Ten suspension arms on a tracked robot each swing on a fixed steel pin, 9.92 mm in diameter, between two plates 24 mm apart. Design the bearing between arm and pin. We use 1,000 a year.

Datum is the middle between the plates. The arm is 5 mm steel plate with a 13 mm reamed hole, and lies from 5.5 to 10.5 mm on the outer side. The road wheel is centred on the datum.

The arm swings 32 degrees in all, slowly, in dirt and wet. The worst load comes in a skid turn with one wheel carrying a whole side: about 113 N sideways at the floor, 91 mm below the pin and 55 mm ahead of it, which is 106 mm away. That tilts the arm with 12 N m. Wheel and spring together add up to 350 N square to the pin. The arm must not rub on the plates.

The tilting moment decides the length. In the 5 mm plate alone, 12 N m would act over some 3.3 mm and press with about 3.6 kN. The bush therefore fills the space between the plates: 23.4 mm long, with 0.3 mm free at each end. The same moment then gives about 770 N at each end, or 6.6 MPa on average over half the bore; the 350 N add 1.5 MPa.

It is phosphor bronze, which stands slow swinging on steel with little grease. The outside is 13.04 mm, a press fit in the arm's 13 mm hole. A 16 mm collar, 1.2 mm thick, stops it against the arm's outer face and keeps the arm off the plate.

The bore is made 10 mm. Pressing closes it by about 0.03, which leaves 0.05 mm of running play. Seat, collar and bore are turned in one chucking so that they are concentric.

The model, in OpenSCAD:

```openscad
// Arm bush. z = 0 is its inner end, 11.7 mm inward of the middle between the plates; z runs outward.

$fn = 96;

ARM_T = 5;
ARM_IN = 5.5;
PIVOT_D = 10;
BUSH_D = 13;
BUSH_COLLAR = 16;
BUSH_HALF = 11.7;
PRESS = 0.04;
CHAMFER = 0.3;

seat = BUSH_HALF + ARM_IN + ARM_T;

module bush() {
    bore_r = PIVOT_D / 2;
    seat_r = (BUSH_D + PRESS) / 2;
    collar_r = BUSH_COLLAR / 2;
    length = 2 * BUSH_HALF;

    rotate_extrude()
        polygon([
            [bore_r + CHAMFER, 0],
            [seat_r - CHAMFER, 0],
            [seat_r, CHAMFER],
            [seat_r, seat],
            [collar_r, seat],
            [collar_r, length - CHAMFER],
            [collar_r - CHAMFER, length],
            [bore_r + CHAMFER, length],
            [bore_r, length - CHAMFER],
            [bore_r, CHAMFER]
        ]);
}

bush();
```
